We need the piece that joins a customer's servo motor to the arm gearbox of a delta robot; 300 a year. Measure from the gearbox's rear face, on its axis.

The gearbox has a 60.96 mm spigot, 4 mm high, and four M4 threads on a 71 mm circle, at 0°, 90° and so on. Through the spigot comes a turning clamp hub, 40 mm in diameter, with a 60 mm flange from 18 to 23 mm above the face. Its clamp screw lies 14 mm above the face and 14 mm beside the axis; a 5 mm key must reach it from below once the motor is on.

The motor has a 90 mm square face, an 80 mm pilot, four M6 screws on a 100 mm circle at 45°, and a 19 mm shaft, 40 mm long. It reacts with up to 8 N m. The robot is wiped down, not hosed.

The clamp hub sets the thickness. It stands 23 mm high; 1 mm of air and a 4 mm recess for the motor's pilot make 28 mm. The outline follows the motor's 90 mm square, with 10 mm chamfers at the corners.

A 61 mm bore fits the gearbox's spigot and clears the turning hub by 0.5 mm all round. Four M4 screws hold the piece to the gearbox. Their heads are sunk under the motor's pilot, so they must go in before the motor, and 17 mm of metal stays under them. The motor's torque loads each with 8/(4 × 0.0355) = 56 N. The motor's own M6 threads are 13.5 mm deep.

A 6.6 mm hole from the lower edge lets the key through to the clamp screw. It is milled from 6061 plate on both sides; the keyhole is drilled in a jig. Tumbling breaks the edges before anodising.

CAD program (build123d, mm):

```python
"""Motor adapter."""

import math
from build123d import *

def polar(radius, angle):
    return radius * math.cos(math.radians(angle)), radius * math.sin(math.radians(angle))


def circle_of(radius, count, start=0):
    return [polar(radius, start + 360 * k / count) for k in range(count)]


PITCH = {3: 0.5, 4: 0.7, 5: 0.8, 6: 1, 8: 1.25}
CLEARANCE = {3: 3.4, 4: 4.5, 5: 5.5, 6: 6.6, 8: 9}
COUNTERBORE = {3: 6, 4: 8, 5: 9.5, 6: 11.1}
LEAD = 0.5  # lead-in chamfer
ADAPTER_Z = 122
MOTOR_Z = 150
ADAPTER_SQUARE, ADAPTER_CORNER, ADAPTER_BORE = 90, 10, 61
ARM_MOTOR = (80, 100, 19)  # IEC 72 servo face: pilot, bolt circle, shaft
PILOT_DEPTH = 4
ADAPTER_SCREWS, ADAPTER_GRIP = circle_of(35.5, 4), 17  # into the gearbox's case, under the motor's pilot
ADAPTER_KEYHOLE = (14, -ADAPTER_SQUARE / 2, 14)  # a key reaches the clamp on the motor's shaft from below
FINE_PITCH = 1  # for a size that PITCH does not list
CUT = Mode.SUBTRACT


def half_section(points):
    """Half of a turned piece's section, from (radius, z); a third number is a chamfer, or a radius if negative."""
    with BuildSketch(Plane.XZ) as section:
        with BuildLine():
            Polyline(*[p[:2] for p in points], close=True)
        make_face()
        for r, z, edge in [p for p in points if len(p) == 3]:
            corner = section.vertices().sort_by_distance((r, z, 0))[0]
            chamfer(corner, edge) if edge > 0 else fillet(corner, -edge)
    return section.sketch


def turned(points):
    with BuildPart() as body:
        revolve(half_section(points), Axis.Z)
    return body.part


def sleeve(bore, outside, bottom, top):
    return turned([(bore / 2, bottom), (outside / 2, bottom), (outside / 2, top), (bore / 2, top)])


def thread_depth(size, engaged):
    return math.ceil(2 * (engaged + 1.5 * PITCH.get(size, FINE_PITCH))) / 2


def tapped(size, engaged):
    """A blind tapped hole, down from z = 0, for a screw that enters so far."""
    thread, pitch = thread_depth(size, engaged), PITCH.get(size, FINE_PITCH)
    core, floor = (size - pitch) / 2, thread + 2 * pitch
    return turned([(0, -floor), (core, -floor), (core, -thread), (size / 2, -thread), (size / 2, 0), (0, 0)])


def seat(size, depth):
    """A flat-bottomed bore with its lead-in."""
    return turned([(0, -depth), (size / 2, -depth), (size / 2, -LEAD), (size / 2 + LEAD, 0), (0, 0)])


def plain(size, depth):
    return sleeve(0, size, -depth, 0)


def counterbored(size, sink, depth):
    wide, hole = COUNTERBORE[size] / 2, CLEARANCE[size] / 2
    return turned([(0, -depth), (hole, -depth), (hole, -sink), (wide, -sink), (wide, 0), (0, 0)])


def facing(point, way):
    """A place whose z points out of the work along way."""
    return Plane(origin=point, z_dir=way).location


def above(z, points=((0, 0),)):
    return [Pos(x, y, z) for x, y in points]


def below(z, points=((0, 0),)):
    return [Pos(x, y, z) * Rot(180, 0, 0) for x, y in points]


def bore_at(places, hole):
    """Takes a hole out of the piece that is being built, at each place."""
    with Locations(*places):
        add(hole, mode=CUT)


thick = MOTOR_Z - ADAPTER_Z
with BuildPart() as adapter:
    with BuildSketch() as square:
        Rectangle(ADAPTER_SQUARE, ADAPTER_SQUARE)
        chamfer(square.vertices(), ADAPTER_CORNER)
    extrude(amount=thick)
    bore_at(above(thick), seat(ARM_MOTOR[0], PILOT_DEPTH))
    bore_at(below(0), seat(ADAPTER_BORE, thick))
    bore_at(above(thick, circle_of(ARM_MOTOR[1] / 2, 4, 45)), tapped(6, 12))
    bore_at(above(thick, ADAPTER_SCREWS), counterbored(4, thick - ADAPTER_GRIP, thick))
    bore_at([facing(ADAPTER_KEYHOLE, (0, -1, 0))], plain(CLEARANCE[6], ADAPTER_SQUARE / 2))

result = adapter.part
```
